Job: stop a helicopter's rotor mast from dropping through its lower bearing. Lift is taken elsewhere; this part takes the rotor's weight at rest and its downward push in inverted flight.

Datum: the bearing's top face, on the mast axis.

- Mast: 10 mm diameter, hardened and ground steel, turning at up to 2,000 rpm.
- Bearing: 10 x 19 x 5 mm. Its inner ring, about 12.9 mm across, turns with the mast; its outer ring stands still.
- The fixed housing rises 2.2 mm above the datum, with a 16.5 mm opening round the mast.
- Other equipment stands 13 mm from the axis.
- Downward load: 85 N.
- It must be placed by hand on assembly, with the end play taken out, and come off again with a hex key.
- One per helicopter, 2,000 a year.

The collar must press on the bearing's inner ring and touch nothing that stands still. Its lower end is therefore a 12.6 mm spigot, just smaller than the 12.9 mm ring. The spigot is 2.6 mm long, which lifts the wider body 0.4 mm clear of the housing's rim.

Above that the body is 18 mm in diameter, leaving 4 mm of metal round the bore. That gives an M3 set screw its thread, and a 4 mm long screw ends flush with the outside, so nothing sticks out as it spins.

The screw holds by friction at its tip and at the bore wall opposite. For 85 N at a friction of 0.15 it must press with 85 / (2 × 0.15) = 283 N. Tightening to 0.3 N m gives about 500 N. Vibration could back the screw out and let the mast drop, so its thread takes medium threadlock, which a hex key can still undo.

Aluminium is strong enough and light. The collar is turned and reamed in one chucking from the bearing side, so spigot, end face and bore run true. It is then parted off, faced, and tapped in a jig.

The part in FreeCAD (millimetres):

```python
"""Collar."""

import FreeCAD as App
import Part
from FreeCAD import Vector

Z = Vector(0, 0, 1)
MAST_D = 10

COLLAR = [(MAST_D / 2, 0), (6.3, 0), (6.3, 2.6), (8.6, 2.6), (9, 3), (9, 8.6), (8.6, 9), (MAST_D / 2, 9)]

points = [Vector(r, 0, z) for r, z in COLLAR]
profile = Part.Face(Part.makePolygon(points + points[:1]))
collar = profile.revolve(Vector(0, 0, 0), Z, 360)

# M3 hole through the wall at -y, ending inside the bore
hole = Part.makeCylinder(3 / 2, 1 + 6, Vector(0, -9 - 1, 5.8), Vector(0, 1, 0))

result = collar.cut(hole)
Part.show(result)
```
